A mower's cutting disc hangs from its motor shaft by this hub. Let the face that the disc is screwed against be the datum. The shaft is 8 mm, with a flat 3.5 mm from its axis; it has a 10 mm shoulder 15 mm above the datum, and ends 1 mm below it with an M4 thread. The disc is 3 mm thick there, with a 14.1 mm bore and holes for four M4 screws on a 30 mm circle. A ring on the motor housing, 21.6 mm inside, hangs down to 13.2 mm above the datum and should shield the shaft from wet grass. A cover with a 42 mm hole goes on after the hub. It runs at 2,500 rpm with up to 0.3 N m, and a lost blade adds 15 N of imbalance. Yearly need: 30,000.

The disc must run true and come off for service many times, so the hub needs metal threads. Aluminium 6061-T6 turns quickly and doesn't rust. Bore, pilot and disc face are cut in one chucking, which keeps them true to each other.

The flange is 40 mm across, so the cover passes over it. It is 6 mm thick, and the M4 screws reach 5 mm into it, one and a quarter diameters of thread. A 14 mm pilot centres the disc. It is 2.5 mm long, shorter than the disc is thick, so the disc always seats on the flange.

The pilot ends 1.5 mm beyond the shaft. A screw and washer there pull the hub against the shaft's shoulder. An M4 set screw, 10.5 mm above the disc face, bears on the flat and takes the torque. The 20 mm boss reaches 1.8 mm into the housing's ring with 0.8 mm of gap, a simple labyrinth that doesn't rub.

CAD program (build123d, mm):

```python
"""Disc hub. Its origin is in the face that the disc is screwed to."""

from itertools import pairwise
from build123d import *

HUB_D = 40
HUB_FLANGE = 6
HUB_BOSS_D = 20
HUB_L = 15
HUB_PILOT = 14
HUB_PILOT_L = 2.5
HUB_PCD = 30
HUB_SET_Z = 10.5
CUTTER_SHAFT = 8


def outline(corners):
    """A closed face through corners; a list among them is a smooth run, and a third number is a corner's radius."""
    runs = [[Vector(p[:2]) for p in (item if isinstance(item, list) else [item])] for item in corners]
    edges = []
    for run, following in pairwise([*runs, runs[0]]):
        edges += [Edge.make_spline(run)] if len(run) > 1 else []
        edges += [Edge.make_line(run[-1], following[0])] if run[-1] != following[0] else []
    face = Face(Wire(edges))
    for *corner, radius in (item for item in corners if isinstance(item, tuple) and len(item) == 3):
        face = face.fillet_2d(radius, [face.vertices().sort_by_distance(corner)[0]])
    return face


def section(corners):
    """A half section of (r, z), to revolve about z."""
    return Plane.XZ * outline(corners)


r = CUTTER_SHAFT / 2
with BuildPart() as hub:
    revolve(section([(r, -HUB_PILOT_L), (HUB_PILOT / 2 - 0.5, -HUB_PILOT_L), (HUB_PILOT / 2, 0.5 - HUB_PILOT_L), (HUB_PILOT / 2, 0), (HUB_D / 2, 0), (HUB_D / 2, HUB_FLANGE - 0.5), (HUB_D / 2 - 0.5, HUB_FLANGE), (HUB_BOSS_D / 2, HUB_FLANGE), (HUB_BOSS_D / 2, HUB_L - 0.5), (HUB_BOSS_D / 2 - 0.5, HUB_L), (r + 0.5, HUB_L), (r, HUB_L - 0.5)]), Axis.Z)
    with PolarLocations(HUB_PCD / 2, 4, start_angle=45):
        Cylinder(2, 2 * HUB_FLANGE, mode=Mode.SUBTRACT)  # M4
    with Locations((0, -HUB_BOSS_D / 2, HUB_SET_Z)):
        Cylinder(2, HUB_BOSS_D - 2, rotation=(90, 0, 0), mode=Mode.SUBTRACT)  # M4

result = hub.part
```
